- Closes the front of a small quadcopter's fuselage and carries its two headlamps.
- Datum, mm: x from the mid-plane, y positive aft, z from the ground. The hull's front edge is at y −54.5.
- Hull: deck at z 51.4. Two upright tabs, front faces at y −54.5, each pass a 1.7 mm screw from behind at x ±6, z 58.
- Top shell: seam in plan from (±14.4, −61.5) to (±40, −44.3). Two 1.9 mm pins hang from it at (±10.5, −58.8), down to z 64.5.
- Lamps: 3 mm LEDs in ring-shaped lenses 9 mm across, centred at (±22.7, −61.3), z 60, shining 45° outward.
- Rotor blades sweep 69.4 mm round (±98.3, −78.7), at z 66 to 73. A tilting camera pod below reaches z 48.4.
- No working load beyond handling; outdoors, dry, 0 to 40 °C.
- 50,000 a year.

The nose goes on from the front and its screws come from behind, so the mould also opens fore and aft. It is ABS with 1.2 mm walls. Two bosses, 3.8 mm across with 1.35 mm holes, end on the hull's tabs.

The lamps look out at 45°, and holes along their axes would need slides. I give the nose a 45° facet on each side, and cut the LED's window straight along the draw, a little larger than the LED. The lens seat is dished so that it releases forward as well. It is 0.7 mm deep, so the facet is 1.9 mm thick and 1.2 mm remains under the lens.

Two tongues reach back under the top shell and hang on its pins, which keeps the upper seam shut without more screws. Their 2.1 mm holes are upright, across the draw, and take two side pins in the tool.

The facets also keep the corners over 3 mm outside the blades' circles.

The model, in CadQuery:

```python
"""Nose."""

import math
import cadquery as cq

WALL = 1.2
DRAFT, RIB_DRAFT = 1.0, 0.6
GAP = 0.1
PILOT = 1.35
PILOT_DEPTH = 5.0
BOSS = 3.8
SPLIT = 51.4
RIM = (30.1, -51)  # a point on the hull's rim, in plan
SEAM = [(14.4, -61.5), (40.0, -44.3)]  # between top shell and nose, in plan
JOWL = (-54.5, 50.2)  # top of the hull's slanted front, y and z
NOSE_TOP, BROW, CHIN = (-62.3, 67.4), (-69.7, 62.7), (-61.9, 51.6)  # y and z
NOSE_CORNER = 84.0  # the lamp's facet runs at 45 degrees through x - y = 84
ARCH_X, ARCH = 17.0, [(-64.2, 54.9), (-58.0, 51.5)]
LAMP_X, LAMP_Z, LAMP_D, LAMP_SINK, LAMP_WALL, LED_D = 22.7, 60.0, 10.0, 0.7, 1.9, 3.0
NOSE_SCREW_X = 6.0
NOSE_SCREW_Z = 58.0
NOSE_PIN, NOSE_PIN_D, NOSE_TONGUE_W, NOSE_TONGUE_Z = (10.5, -58.8), 2.0, 4.6, 65.75  # two tongues lie under the top shell and hang on its pins


def lean(height, angle=DRAFT):
    return height * math.tan(math.radians(angle))


def ring(half):
    """A whole outline from its left half."""
    return [*half, *((-x, y) for x, y in reversed(half))]


def trim(body, point, normal, inset=0.0):
    """Cuts away what lies beyond a plane, moved inward by inset."""
    normal = cq.Vector(*normal)
    plane = cq.Plane(cq.Vector(*point), cq.Vector(0, 0, 1).cross(normal), normal)
    return body.cut(cq.Workplane(plane).workplane(offset=-inset).rect(200, 200).extrude(100))


def trim_side_view(body, a, b, inset):
    """Trims along the line a to b of a side view; what lies to its right goes."""
    return trim(body, (0, *a), (0, b[1] - a[1], a[0] - b[0]), inset)


def lamp_spot(side, depth=0.0):
    """The lamp's middle, at a depth below its facet."""
    inward = depth / math.sqrt(2)
    return (side * (LAMP_X - inward), LAMP_X - NOSE_CORNER + inward, LAMP_Z)


def nose_body(inset=0.0):
    arch = cq.Workplane(origin=(0, -80, 45)).box(80, 30, 25, centered=(True, False, False))
    arch = trim_side_view(arch, ARCH[1], ARCH[0], -inset)
    for side in (1, -1):
        arch = trim(arch, (side * ARCH_X, *ARCH[0]), (side * 0.6, 0.1, 0.8), -inset)

    body = cq.Workplane(origin=(0, -80, 45)).box(80, 38 + inset, 30, centered=(True, False, False))
    for a, b in (((-42, NOSE_TOP[1] + 0.35), NOSE_TOP), (NOSE_TOP, BROW), (BROW, CHIN), (CHIN, (-50, SPLIT))):
        body = trim_side_view(body, a, b, inset)
    for side in (1, -1):
        body = trim(body, lamp_spot(side), (side, -1, 0), inset * LAMP_WALL / WALL)
        body = trim(body, (side * RIM[0], RIM[1], SPLIT), (side, -0.1, 0.03), inset)
    if not inset:
        body = body.edges().filter(lambda e: e.Center().y < -43 and e.Center().z > SPLIT + 0.5).fillet(1.6)
    return body.cut(arch)


def behind_nose():
    """What the nose leaves to the top shell and the hull."""
    (x0, y0), (x1, y1), lip = *SEAM, JOWL[0] - GAP
    step = NOSE_SCREW_Z - 1
    upper = cq.Workplane(origin=(0, 0, step)).polyline(ring([*SEAM, (x1, -30)])).close().extrude(80 - step)
    lip_x = x0 + (x1 - x0) * (lip - y0) / (y1 - y0)
    lower = cq.Workplane(origin=(0, 0, 40)).polyline(ring([(lip_x, lip), (x1, y1), (x1, -30)])).close().extrude(step - 40)
    return upper.union(lower)


def lamp_seat(side):
    """A dished seat for the lens and a window for the LED; both draw forward."""
    r = LAMP_D / 2 - 0.45
    depth = LAMP_SINK + 1
    dish = cq.Solid.makeCone(r, r + 1.1 * depth, depth, cq.Vector(*lamp_spot(side, LAMP_SINK)), cq.Vector(side, -1, 0))
    window = (
        cq.Workplane("XZ", origin=lamp_spot(side, (LAMP_SINK + LAMP_WALL) / 2))
        .rect(LED_D + 0.3, LED_D + 0.2)
        .extrude(2.8, both=True)
        .edges("|Y")
        .fillet(1)
    )
    return window.union(cq.Workplane(obj=dish))


screws = [(NOSE_SCREW_X, NOSE_SCREW_Z), (-NOSE_SCREW_X, NOSE_SCREW_Z)]
tab = -JOWL[0]
pin_x, pin_y = NOSE_PIN

# round bosses, with draft toward the root
bosses = cq.Workplane("XZ", origin=(0, -tab, 0)).pushPoints(screws).circle(BOSS / 2).extrude(72 - tab, taper=-DRAFT)
# deep holes with their core pins' draft, PILOT across in the middle of a screw's thread
pilots = (
    cq.Workplane("XZ", origin=(0, -tab, 0))
    .pushPoints(screws)
    .circle((PILOT + lean(PILOT_DEPTH, RIB_DRAFT)) / 2)
    .extrude(72 - tab, taper=RIB_DRAFT)
)
tongues = (
    cq.Workplane("ZX", origin=(0, -67, 0))
    .pushPoints([(NOSE_TONGUE_Z, pin_x), (NOSE_TONGUE_Z, -pin_x)])
    .rect(WALL + GAP, NOSE_TONGUE_W)
    .extrude(67 + pin_y + NOSE_TONGUE_W / 2, taper=RIB_DRAFT)
)
tongue_holes = (
    cq.Workplane(origin=(0, 0, NOSE_TONGUE_Z - WALL))
    .pushPoints([(pin_x, pin_y), (-pin_x, pin_y)])
    .circle((NOSE_PIN_D + GAP) / 2)
    .extrude(2 * WALL)
)
inside = bosses.cut(pilots).union(tongues.cut(tongue_holes)).intersect(nose_body(WALL / 2))

nose = nose_body().cut(nose_body(WALL)).cut(behind_nose()).union(inside)
for side in (1, -1):
    nose = nose.cut(lamp_seat(side))

result = nose
```
